Lower half of a hollow left wing; the upper half is glued on at z = 42. x from the airplane's centre, y aft from its nose, z up.

- Lower skin (x: leading edge, trailing edge, depth under z = 42): 82: 190, 455, 12; 133: 184, 436.5, 11; 332: 235, 364, 5.1.
- Aileron hinge line: (141, 393.5) to (319.5, 338.5).
- Carbon tubes centred on z = 42: 8 mm at y = 268 to x = 185; 6 mm at y = 385 to x = 118; 3 mm rod at y = 281, x = 172 to 328.
- Latch plate at the root: y = 238, underside z = 37, 20 mm wide, 16 mm long, with side lugs.
- Motor nacelle at x = 133.5, 45 mm wide, down to z = 23. It holds a speed controller, 14 × 36 × 6 mm, at y = 190, which needs cooling air.
- Servo, 22.8 × 12.2 mm, on its side, fitted from below; output axis through (174, 339), parallel to the hinge line.
- Servo's plug, 10.2 × 5 mm: it passes inside the wing to a socket 12 mm long, open end at (147, 294), underside z = 37, in a bay that is reached from above.
- Upper half's peg: 4.5 mm, 8 mm long, at (95, 298).
- Balance range y = 243 to 248, to be felt by finger.
- Lift on the wing: 19 N. 6,000 a year.

Foam at 0.15 g/cm³ would be heavy as a solid wing, so this half is a 3.1 mm skin with ribs, moulded between a cavity and a core. Everything that lies on z = 42 gets half its seat here, so tubes and latch are laid in from above before the wing is closed.

Webs under the tubes carry their load into the skin, and two cross ribs at x = 202 and 266 keep the outer skin in shape. The webs thicken by 1° away from the seam, for draft. The web under the 3 mm rod is 9.4 mm thick, so that its 3.2 mm groove leaves lips of 3.1 mm at the seam; a web of 4.6 mm would leave lips of 0.7 mm, which the foam can't fill. The upper half's designer is asked for the same 9.4 mm over the rod, before the moulds are cut.

The shell ends 4 mm ahead of the hinge line, which leaves the hinges wholly in the upper half. Outboard, the seam moves 4 to 9 mm behind the leading edge, so the thin edge itself is in one piece.

The speed controller rests on a narrow pad, with a 16 mm wide air opening ahead of it and another behind. The servo's pocket is open below. Two pips, about 1 mm proud, mark the balance range.

The model, in CadQuery:

```python
"""Underside left."""

import math
import cadquery as cq

WING_Z = 42
ROOT_X = 82  # the wing's root, where it parts from the fuselage
EDGE = 1.2  # half the thickness of a trailing edge
GLUE = 0.1
DRAFT = 2  # in the foam
PANEL = [(ROOT_X, 190, 455, 18.5, 12, WING_Z), (133, 184, 436.5, 16.8, 11, WING_Z), (332, 235, 364, 7.8, 5.1, WING_Z)]
NACELLE = [(140, 15.8, 27, 56, 41, 2, 2), (152, 18, 26.5, 57.5, 41.5, 2.1, 2.1), (170, 20.5, 24.5, 59.3, WING_Z, 2.2, 2.2), (192, 22, 23.2, 60.5, WING_Z, 2.2, 2.2),
           (214, 22.4, 22.7, 59.5, WING_Z, 2, 2.2), (238, 19, 26, 56, WING_Z, 2, 2.2), (262, 10, 34, 50, WING_Z, 2, 2)]
NACELLE_BLEND = 7  # into the wing
HINGE_DEEP = 3
SHANK_L = 10
AILERON_IN = (141, 393.5)
AILERON_OUT = (319.5, 338.5)
AILERON_HINGES = (14, 76, 170)
HORN_AT = 65  # along the aileron's hinge
ROD_STEP = 3.3
SERVO_L = 22.8
SERVO_W = 12.2
SERVO_EARS = 32.3
SERVO_UP = 6.8
SERVO_DOWN = 15.9
SERVO_AXIS = 6.1
SERVO_LEAD = -11.9
ARM_T = 1.5
ARM_TOP = 15
AILERON_SERVO = (-42, -3.4)  # its axis, ahead of the hinge and under it
MOTOR_X = 133.5
NACELLE_Y = 152.5
ESC_Y = 190
ESC_Z = 31
DUCT_HALF, DUCTS = 8, [(NACELLE_Y - 2, 168), (208, 226)]  # cooling air enters and leaves the nacelle here
WALL, MORE = 3.1, 0.5  # the skin; the wall at the wing's root is so much thicker
WING_SEAM_X, WING_SEAM_AHEAD = 331, 4  # a wing's lower shell ends here, outboard and ahead of the hinge
WING_LIP = [(164, 4), (WING_SEAM_X, 9)]
WING_RIBS, WING_PEG, WING_PEG_H = (202, 266), (95, 298), 8  # the peg locates a wing's shells along the span
PEG_D = 4.5
POST_D = 10.5
SPARS = [(268, 8, 6, 370), (385, 6, 4, 236)]  # y, tube in the wing, joiner, its length
WING_ROD = (281, 3, 172, 328)  # y, diameter, from, to
BALANCE_YS = (243, 248)  # two pips under each wing
SERVO_PLUG_AT = (147, 294, 37)
NOTCH_PLAY = 1  # of the servo's plug in the notch that leads from the servo's pocket to the bay
CATCH_Y = 238
CATCH_Z = 37
CATCH_HALF = 10
CATCH_L = 16
LUG_AT, LUG_L, LUG_OUT = 8, 4, 3  # lugs key the catch, which is the latch plate, into the foam along the span
PLUG = (12, 16, 6)
PLUG_Z = 44.6
KEEPER_ROOF = PLUG_Z + PLUG[2] / 2 + GLUE
CONNECTORS = {"Servo": (10.2, 5, 12, 9, 5)}  # three ways at 2.54


def running(steps):
    """The running total of the steps, from 0."""
    totals = [0]
    for step in steps:
        totals.append(totals[-1] + step)
    return totals


def between(rows, at, keys):
    """The row at that place, on curves that pass through all rows and never overshoot them."""
    k = min(max(sum(key <= at for key in keys) - 1, 0), len(rows) - 2)
    rate = lambda i: [(b - a) / (keys[i + 1] - keys[i]) for a, b in zip(rows[i], rows[i + 1])]
    slope = lambda i: [2 * p * q / (p + q) if p * q > 0 else 0 for p, q in zip(rate(max(i - 1, 0)), rate(min(i, len(rows) - 2)))]
    h = keys[k + 1] - keys[k]
    t = min(max((at - keys[k]) / h, 0), 1)
    return [(1 + 2 * t) * (1 - t) ** 2 * a + t * (1 - t) ** 2 * h * p + t * t * (3 - 2 * t) * b + t * t * (t - 1) * h * q
            for a, b, p, q in zip(rows[k], rows[k + 1], slope(k), slope(k + 1))]


def even(rows, count):
    """Rows at even steps along the surface, from the first given row to the last."""
    keys = running(math.hypot(b[0] - a[0], max(abs(v - u) for u, v in zip(a[1:4], b[1:4]))) for a, b in zip(rows, rows[1:]))
    return [between(rows, keys[-1] * i / (count - 1), keys) for i in range(count)]


def tan(degrees):
    return math.tan(math.radians(degrees))


def hoop_points(y, half, low, high, mid, above, below, count=4):
    """A closed section across y: a superellipse above and below its widest line."""
    side = []
    for height, power in ((low - mid, below), (high - mid, above)):
        turns = [(math.sin(k * math.pi / 400) ** (2 / power), abs(math.cos(k * math.pi / 400)) ** (2 / power)) for k in range(201)]
        fine = [(half * out, mid + height * up) for up, out in turns]
        run = running(math.dist(a, b) for a, b in zip(fine, fine[1:]))
        quarter = [between(fine, run[-1] * k / count, run) for k in range(count + 1)]
        side += quarter[1:] if side else quarter[::-1]
    return [cq.Vector(x, y, z) for x, z in side] + [cq.Vector(-x, y, z) for x, z in side[-2:0:-1]]


def ring(points):
    return cq.Wire.assembleEdges([cq.Edge.makeSpline(points, periodic=True, parameters=list(range(len(points) + 1)))])


def inside(sections, wall, axis):
    """The points of a loft's sections, each moved in within its section's plane until a wall lies between it and the skin."""
    moved = []
    for k, section in enumerate(sections):
        steps = list(zip(sections, sections[1:]))[max(k - 1, 0):k + 1]
        points = []
        for i, point in enumerate(section):
            way = (point - section[i - 1]).normalized() + (section[(i + 1) % len(section)] - point).normalized()
            normals = [way.cross(after[i] - before[i]).normalized() for before, after in steps]
            flat = min((normal - axis * normal.dot(axis) for normal in normals), key=lambda v: v.Length)  # where the skin is steepest
            points.append(point + flat * (wall / flat.Length ** 2))
        moved.append(points)
    return moved


def fullness(u):
    """An aerofoil's thickness at the share u of its chord, as a share of the greatest (NACA four-digit)."""
    return 10 * (0.2969 * math.sqrt(u) - 0.126 * u - 0.3516 * u ** 2 + 0.2843 * u ** 3 - 0.1036 * u ** 4)


def rise(u, height):
    return (height - EDGE * 0.3) * fullness(u) + EDGE * u


STATIONS = [(1 - math.cos(k * math.pi / 20)) / (1 - math.cos(0.7 * math.pi)) for k in range(15)]
ROUND = [(u, 1) for u in STATIONS[::-1]] + [(u, -1) for u in STATIONS[1:]]


def curve(points):
    return cq.Edge.makeSpline(points, parameters=list(range(len(points))))


def foil_point(row, u, way, grow=0):
    x, front, back, up, down, z = row
    height = up if way > 0 else down
    normal = cq.Vector(0, (rise(u, height) - rise(u + 1e-6, height)) / 1e-6, way * (back - front)).normalized() if u else cq.Vector(0, -1, 0)
    return cq.Vector(x, front + u * (back - front), z + way * rise(u, height)) + normal * grow


def aerofoil(row):
    """A section from the trailing edge round the nose and back, closed by the blunt trailing edge."""
    points = [foil_point(row, u, way) for u, way in ROUND]
    return cq.Wire.assembleEdges([curve(points), cq.Edge.makeLine(points[-1], points[0])])


def room(top, bottom, front_z, back_z):
    """The section of a hollow from its roof and floor, both front to back. Its ends come to a point at the seam's height, for draft."""
    front = cq.Vector(top[0].x, min(top[0].y, bottom[0].y) - 0.4, front_z)
    back = cq.Vector(top[0].x, max(top[-1].y, bottom[-1].y) + 0.4, back_z)
    line = cq.Edge.makeLine
    return cq.Wire.assembleEdges([line(front, top[0]), curve(top), line(top[-1], back), line(back, bottom[-1]), curve(bottom[::-1]), line(bottom[0], front)])


def foil_room(row, behind_nose, end, wall):
    """The hollow of an aerofoil, from a way behind its leading edge to the y at which it ends."""
    _, front, back, _, _, z = row
    first, last = (math.sqrt(run / (back - front)) for run in (behind_nose, end - front))
    shares = [(first + (last - first) * k / 8) ** 2 for k in range(9)]
    return room(*[[foil_point(row, u, way, -wall) for u in shares] for way in (1, -1)], z, z)


def along(a, b, x):
    """A row of sizes at x, on the straight line through two rows that begin with their own x."""
    return [p + (q - p) * (x - a[0]) / (b[0] - a[0]) for p, q in zip(a, b)]


def panel_row(x):
    return along(*(PANEL[:2] if x < PANEL[1][0] else PANEL[1:]), x)


def wing_surface(x, y, way=1):
    """Height of the wing's upper skin, or with way = -1 of its lower one."""
    _, front, back, up, down, z = panel_row(x)
    return z + way * rise((y - front) / (back - front), up if way > 0 else down)


NACELLE_ROWS = even(NACELLE, 10)


def oblong(x0, x1, y0, y1):
    return [(x0, y0), (x1, y0), (x1, y1), (x0, y1)]


def prism(outline, z0, z1, draft=0):
    """A plan at z0, drawn up or down to z1; it narrows on the way by the draft."""
    body = cq.Workplane("XY").polyline(outline).close().extrude(abs(z1 - z0), taper=draft)
    return (body if z1 > z0 else body.mirror("XY")).translate((0, 0, z0)).val()


def spread(outline, by):
    """A rectangle's corners, with each side moved out."""
    corners = [cq.Vector(*p) for p in outline]
    moved = [p + ((p - corners[i - 1]).normalized() + (p - corners[(i + 1) % 4]).normalized()) * by for i, p in enumerate(corners)]
    return [(p.x, p.y) for p in moved]


def stack(*levels):
    """A body with flat sides through outlines at their heights."""
    return cq.Solid.makeLoft([cq.Wire.makePolygon([cq.Vector(x, y, z) for x, y in outline], close=True) for outline, z in levels], True)


def web(outline, z=WING_Z, reach=20):
    """A rib or post between two shells, which thickens by 1 degree from their seam at z."""
    grown = spread(outline, reach * tan(1))
    return stack((grown, z - reach), (outline, z), (grown, z + reach))


def pad(outline, top, bottom):
    """A pad that widens by the draft on its way down."""
    return stack((outline, top), (spread(outline, (top - bottom) * tan(DRAFT)), bottom))


def rod(d, y, x0, x1):
    return cq.Solid.makeCylinder(d / 2, x1 - x0, cq.Vector(x0, y, WING_Z), cq.Vector(1, 0, 0))


def taper(d, at, height, draft):
    """A round peg or pocket that stands on a point; a negative height points down."""
    return cq.Solid.makeCone(d / 2, d / 2 - abs(height) * tan(draft), abs(height), cq.Vector(*at), cq.Vector(0, 0, height))


def frame(origin, x_dir, z_dir):
    return cq.Location(cq.Plane(origin, x_dir, z_dir))


def spot(place, x=0, y=0, z=0):
    return (place * cq.Location((x, y, z))).toTuple()[0]


HINGE_ENDS = [cq.Vector(x, y, wing_surface(x, y) - HINGE_DEEP) for x, y in (AILERON_IN, AILERON_OUT)]
HINGE_WAY = (HINGE_ENDS[1] - HINGE_ENDS[0]).normalized()
HINGE = frame(HINGE_ENDS[0], HINGE_WAY, cq.Vector(0, 0, 1) - HINGE_WAY * HINGE_WAY.z)  # x along the left aileron's hinge, y aft
ARM_Z = ARM_TOP - ARM_T / 2
WING_SERVO = HINGE * frame((HORN_AT - ARM_Z - ROD_STEP, *AILERON_SERVO), (0, 1, 0), (1, 0, 0))
SERVO_SIDE = WING_SERVO * cq.Location((0, 0, 0), (1, 0, 0), 90)  # the servo lies on its side
SERVO_NOSE, SERVO_EAR = SERVO_AXIS - SERVO_L, (SERVO_EARS - SERVO_L) / 2


def catch_plan(x0, x1, lug_x, play):
    """The plan of the catch with its two lugs, about the wing's root."""
    half, lug = CATCH_HALF + play, LUG_L / 2 + play
    side = [(x0, half), (lug_x - lug, half), (lug_x - lug, half + LUG_OUT), (lug_x + lug, half + LUG_OUT), (lug_x + lug, half), (x1, half)]
    return [*side, *[(x, -y) for x, y in side[::-1]]]


def catch_pocket(x0, x1, lug_x, floor):
    return prism(catch_plan(x0, x1, lug_x, GLUE), floor, KEEPER_ROOF).moved(cq.Location((ROOT_X, CATCH_Y, 0)))


def wing_seam_end(x):
    """The y at which a wing's lower shell ends."""
    return along(AILERON_IN, AILERON_OUT, x)[1] - WING_SEAM_AHEAD


def under_wing_seam():
    lip = [(x, panel_row(x)[1] + under) for x, under in WING_LIP]
    return prism([(ROOT_X - 1, 140), (lip[0][0], 140), *lip, (WING_SEAM_X, wing_seam_end(WING_SEAM_X)), (ROOT_X - 1, wing_seam_end(ROOT_X - 1))], WING_Z, 10)


def wing_room(wall=WALL):
    """All that lies a wall inside the skins of wing and nacelle."""
    stations = [(ROOT_X + wall + MORE, 6), (PANEL[1][0], 6), (WING_SEAM_X - wall, 12)]
    panel = cq.Solid.makeLoft([foil_room(panel_row(x), ahead, wing_seam_end(x) - wall - 0.5, wall) for x, ahead in stations], True)
    sections = inside([hoop_points(*r) for r in NACELLE_ROWS], wall, cq.Vector(0, 1, 0))[:-1]
    lining = cq.Solid.makeLoft([ring(points) for points in sections])
    return panel.fuse(lining.moved(cq.Location((MOTOR_X, 0, 0)))).clean()


def servo_plan(m):
    """The aileron servo with its ears and arm, lying on its side, and a margin round it."""
    nose, tail = SERVO_NOSE - m, SERVO_AXIS + m
    return [(nose, -SERVO_DOWN - m), (tail, -SERVO_DOWN - m), (tail, -m), (tail + SERVO_EAR, -m), (tail + SERVO_EAR, ARM_TOP + 3.8 + m), (-10.6 - m, ARM_TOP + 3.8 + m),
            (-10.6 - m, SERVO_UP + m), (nose - SERVO_EAR, SERVO_UP + m), (nose - SERVO_EAR, -m), (nose, -m)]


def wing_ribs():
    """What stands in that room: webs over and under the spars, two ribs, blocks for catch, peg, servo and hinges, and pads for speed controller and servo plug."""
    spanwise = lambda y, x0, x1, thick=WALL: web(oblong(x0, x1, y - thick / 2, y + thick / 2))
    (main_y, *_), (pin_y, _, _, pin_l) = SPARS
    half = CATCH_HALF + LUG_OUT + WALL
    plug_x, plug_y, plug_z = SERVO_PLUG_AT
    ribs = [spanwise(main_y, ROOT_X, MOTOR_X - 22), spanwise(main_y, MOTOR_X - 10, WING_RIBS[0]), spanwise(pin_y, ROOT_X, pin_l / 2 + WALL + 1),
            spanwise(WING_ROD[0], WING_ROD[2], WING_SEAM_X, WING_ROD[1] + 2 * (GLUE + WALL)), *[web(oblong(x - WALL / 2, x + WALL / 2, 180, 420)) for x in WING_RIBS],
            web(oblong(ROOT_X, ROOT_X + CATCH_L - 1, CATCH_Y - half, CATCH_Y + half)),
            *[taper(POST_D + 0.6, (*WING_PEG, WING_Z), way * 20, -1) for way in (1, -1)],
            prism(servo_plan(WALL + 0.4), 20, -20).moved(SERVO_SIDE),
            pad(oblong(MOTOR_X - 5, MOTOR_X + 5, ESC_Y - 11, ESC_Y + 11), ESC_Z - GLUE, 20),
            pad(oblong(plug_x - 5, plug_x + 5, plug_y - CONNECTORS["Servo"][2], plug_y), plug_z, 28)]
    for at in AILERON_HINGES:
        ribs.append(web([spot(HINGE, at + x, y)[:2] for x, y in oblong(-4.2, 4.2, -SHANK_L - 3, 0)]))
    return ribs


def wing_pockets():
    """Seats that lie half in each shell of a wing: for the tubes, the stiffener and the catch."""
    y, d, x0, x1 = WING_ROD
    tubes = [rod(tube + 2 * GLUE, at, ROOT_X - 1, length / 2 + 0.5) for at, tube, _, length in SPARS]
    return [*tubes, rod(d + 2 * GLUE, y, x0 - 0.5, x1 + 0.5), catch_pocket(-1, CATCH_L + GLUE, LUG_AT, CATCH_Z - GLUE)]


def servo_pocket():
    """It is open below, with a notch through which the servo's plug reaches the bay."""
    edge, width = SERVO_LEAD - 4.3, CONNECTORS["Servo"][0] + NOTCH_PLAY
    notch = prism(oblong(SERVO_AXIS - 1, SERVO_AXIS + WALL + 2, edge, edge + width), 2, -SERVO_W / 2)
    pocket = prism(servo_plan(0.4), SERVO_W / 2 + 5, -SERVO_W / 2 - GLUE, 1)
    return pocket.fuse(notch).clean().moved(SERVO_SIDE)


def meets_nacelle(edge):
    """Whether an edge runs where the nacelle meets the wing: behind the nacelle's mouth and well ahead of the trailing edge."""
    box = edge.BoundingBox()
    return box.ymin > 170 and box.ymax < 300


def wing():
    """Both shells of the left wing's panel, before they are parted."""
    front = cq.Workplane("XY", origin=(-30, NACELLE_Y, 0)).box(60, 300 - NACELLE_Y, 80, centered=False)
    nacelle = (
        cq.Workplane(obj=cq.Solid.makeLoft([ring(hoop_points(*r)) for r in NACELLE_ROWS]))
        .intersect(front)
        .translate((MOTOR_X, 0, 0))
    )
    shells = (
        cq.Workplane(obj=cq.Solid.makeLoft([aerofoil(r) for r in PANEL], True))
        .union(nacelle)
        .edges()
        .filter(meets_nacelle)
        .fillet(NACELLE_BLEND)
        .cut(wing_room().cut(*wing_ribs()).clean())
    )
    for pocket in [*wing_pockets(), servo_pocket()]:
        shells = shells.cut(pocket)
    return shells


def make_underside_left():
    shell = wing().intersect(under_wing_seam())
    for y0, y1 in DUCTS:
        shell = shell.cut(prism(oblong(MOTOR_X - DUCT_HALF, MOTOR_X + DUCT_HALF, y0, y1), 20, ESC_Z + 3, DRAFT))
    shell = shell.cut(taper(PEG_D + 0.3, (*WING_PEG, WING_Z + 1), -WING_PEG_H - 1.2, DRAFT))
    for y in BALANCE_YS:
        shell = shell.union(taper(4, (ROOT_X + 15, y, wing_surface(ROOT_X + 15, y, -1) + 0.5), -1.5, 20))
    return shell


result = make_underside_left()
```
